This hub joins a drive tube to the first housing of a robot's hollow wrist and carries two slim bearings. Distances run rearward from its joint with the housing.
- Housing: eight M4 threads on 120.5 mm; 3 mm dowels may be used.
- A steel ring of 110.99 mm stands 19.5 mm out of the housing and centres the hub.
- Outside: bearing 130 × 146 × 8, from 2 to 10 mm; its inner ring is clamped against the housing side.
- Inside: bearing 100 × 111 × 5, from 20 to 25 mm, with 0.5 mm shims on both sides, clamped against the steel ring.
- Clamping squeeze 0.02 mm.
- Drive tube: 107 mm bore, its end at 39 mm, four M5 screws 9 mm further.
- A fixed ring of 139 mm bore surrounds the hub; an inner hub of 104 mm turns inside, back to 30 mm, and its screw heads, 96.5 mm across the circle, reach 33 mm.
- The inner hub's own 90 mm drive tube runs out to the rear. This hub is slid on over it and its screw heads, 95.5 mm across.
- Peak torque 180 N m. 300 a year.

Both bearings and the tube must share one axis, so this is a turned ring in 6061. The outer journal is 129.99 mm, so the bearing slips on, and a shoulder 135 mm across clamps its inner ring. Inside, a 111 mm bore takes the centring ring, the shims and the second bearing in turn, and ends in a shoulder at 25.48 mm. Both shoulders stand 0.02 mm proud of the stacks, which gives the squeeze.

Screws come from the rear through the full 29 mm. On their circle 2.5 mm of metal remains on either side, so there is no room for larger ones. Four 3 mm dowels therefore take the torque: 180/0.06025/4 = 750 N each, or 106 MPa in shear.

At the rear an 18 mm spigot of 106.8 mm leaves 0.1 mm for adhesive in the tube, and has four M5 threads. The bore behind the bearing is 107 mm, 1.5 mm clear of the inner hub. At 35 mm, 2 mm behind that hub's screw heads, it narrows to 96 mm, which passes the heads on the inner tube with 0.25 mm to spare all round.

The part in CadQuery (millimetres):

```python
"""Roll hub. z = 0 is the first crossing of the wrist's axes, 84 mm ahead of the hub's joint with the housing; rearward is -z."""

import cadquery as cq

LEAD_IN = 0.5
SLIP, NIP = 0.006, 0.02  # a slim bearing slides on: this much comes off its journal's radius, and its rings are clamped by this much
CLEARANCE = {3: 3.4, 4: 4.5, 5: 5.5, 6: 6.6, 8: 9, 10: 11, 12: 13.5, 16: 18}
DRIVE_TUBES, DRIVE_WALL = {4: 110, 5: 90, 6: 70}, {4: 1.5, 5: 2.5, 6: 1.5}  # precision-drawn cylinder tube, bore H11
TUBE_FRONTS, TUBE_SCREWS = {4: -123, 5: -142, 6: -113}, {4: -132, 5: -151, 6: -170}  # from the first crossing
TUBE_SCREW_TURN = {4: 22.5, 5: 67.5, 6: 22.5}
ROLL_BEARING = (130, 146, 8)
RING_BEARING = (100, 111, 5)
ROLL_SEAT = -86
HUB_4_FACE = -84
HUB_4_BACK = -113
HUB_5_FACE = -104
HUB_5_BACK = -114
SHIM_PACK = 0.5  # leaves of 0.025. One pack lies on each side of an outer ring: their difference sets a mesh's backlash, and their sum the nip
GEAR_DOWEL = (3, 10)

ROLL_IN, ROLL_BACK = ROLL_BEARING[0] / 2 - SLIP, ROLL_SEAT - ROLL_BEARING[2]
RING_OUT = RING_BEARING[1] / 2
HUB_4_BOLTS = 120.5 / 2  # radius of the bolt circle
SPIGOT_R = DRIVE_TUBES[4] / 2 - DRIVE_WALL[4] - 0.1
SPIGOT_BACK = TUBE_SCREWS[4] - 9

BEND_BACK = HUB_5_FACE - RING_BEARING[2]
RING_SHOULDER = BEND_BACK - SHIM_PACK + NIP
ROLL_SHOULDER = ROLL_BACK + NIP

# A turned half section (r, z), anticlockwise, with a lead-in at each square outer corner
ROLL_HUB_SECTION = [
    (48, SPIGOT_BACK + LEAD_IN),
    (48 + LEAD_IN, SPIGOT_BACK),
    (SPIGOT_R - LEAD_IN, SPIGOT_BACK),
    (SPIGOT_R, SPIGOT_BACK + LEAD_IN),
    (SPIGOT_R, TUBE_FRONTS[4]),
    (56.3 - LEAD_IN, TUBE_FRONTS[4]),
    (56.3, TUBE_FRONTS[4] + LEAD_IN),
    (56.3, HUB_4_BACK),
    (67.5 - LEAD_IN, HUB_4_BACK),
    (67.5, HUB_4_BACK + LEAD_IN),
    (67.5, ROLL_SHOULDER - LEAD_IN),
    (67.5 - LEAD_IN, ROLL_SHOULDER),
    (ROLL_IN, ROLL_SHOULDER),
    (ROLL_IN, ROLL_SEAT),
    (ROLL_IN - 0.6, HUB_4_FACE),
    (RING_OUT + LEAD_IN, HUB_4_FACE),
    (RING_OUT, HUB_4_FACE - LEAD_IN),
    (RING_OUT, RING_SHOULDER),
    (53.5 + LEAD_IN, RING_SHOULDER),
    (53.5, RING_SHOULDER - LEAD_IN),
    (53.5, HUB_5_BACK - 5),
    (48 + LEAD_IN, HUB_5_BACK - 5),
    (48, HUB_5_BACK - 5 - LEAD_IN),
]

hub = cq.Workplane("XZ").polyline(ROLL_HUB_SECTION).close().revolve(360, (0, 0, 0), (0, 1, 0))

# housing screws
hub = (
    hub.faces(">Z").workplane(origin=(0, 0, HUB_4_FACE))
    .polarArray(HUB_4_BOLTS, 0, 360, 8)
    .hole(CLEARANCE[4])
)

# dowels, halfway between every other pair of the circle's screws
hub = (
    hub.faces(">Z").workplane(origin=(0, 0, HUB_4_FACE))
    .polarArray(HUB_4_BOLTS, 22.5, 360, 4)
    .hole(GEAR_DOWEL[0], GEAR_DOWEL[1] / 2 + 1)
)

# tube screws, M5 through the spigot's wall
tube_screw = cq.Workplane("YZ", origin=(0, 0, TUBE_SCREWS[4])).circle(5 / 2).extrude(SPIGOT_R + 5)
for k in range(4):
    hub = hub.cut(tube_screw.rotate((0, 0, 0), (0, 0, 1), TUBE_SCREW_TURN[4] + 90 * k))

result = hub
```
